Each arm of a drone is a 30 mm tube held at two stations, 79 mm apart, between two flat plates with 41 mm between them; the tube's axis lies midway. Two of these pieces face each other round the tube at each station. M4 bolts through both plates pass 19 mm to each side of the axis. At the inner station a 4 mm dowel, 8 mm long, rises from the lower plate on the centre line and enters the tube to set its roll and reach. Full rotor thrust puts 835 N on the outer station. The tube is laid in from above during assembly. 1,600 pieces are needed a year.

The clamp must grip a tube that varies a little, and the plates must press on the clamp and on nothing else. Each half is 20.2 mm tall, so two of them leave a 0.6 mm gap in the 41 mm room. Tightening the bolts therefore presses both halves on the tube before they can meet.

I mill them from 6061-T6 bar, 46 mm wide and 8 mm thick. At 835 N the pressure on the tube is only 835 / (30 x 8) = 3.5 MPa. The 4.5 mm bolt holes leave less than 1.8 mm of metal beside the bore near the split, its thinnest place.

The 4 mm dowel hole goes through the 5.5 mm crown, so an 8 mm dowel stands 2.5 mm into the bore. Every half has the hole, though only one per arm uses it: with 1,600 a year, one part number is worth the extra drilling. Small chamfers at the split keep its edges off the tube.

The model, in CadQuery:

```python
"""Arm clamp."""

import cadquery as cq

HUB_H = 45
DECK_T = 2
HUB_ROOM = HUB_H - 2 * DECK_T
CLAMP_W = 46
CLAMP_T = 8
CLAMP_GAP = 0.6
CLAMP_BOLT_AT = 19
DOWEL_D = 4
M4_CLEAR = 4.5
ARM_D = 30
LEAD_IN = 0.5

arm = cq.Workplane("XY").circle(ARM_D / 2).extrude(CLAMP_T, both=True)

clamp = (
    cq.Workplane("XY", origin=(0, CLAMP_GAP / 2, 0))
    .box(CLAMP_W, (HUB_ROOM - CLAMP_GAP) / 2, CLAMP_T, centered=(True, False, True))
    .cut(arm)
    .edges("|Z")
    .edges("<Y")
    .chamfer(LEAD_IN)
)

clamp = (
    clamp.faces(">Y")
    .workplane(origin=(0, 0, 0))
    .pushPoints([(-CLAMP_BOLT_AT, 0), (CLAMP_BOLT_AT, 0)])
    .hole(M4_CLEAR)
    .faces(">Y")
    .workplane(origin=(0, 0, 0))
    .hole(DOWEL_D)
)

result = clamp
```
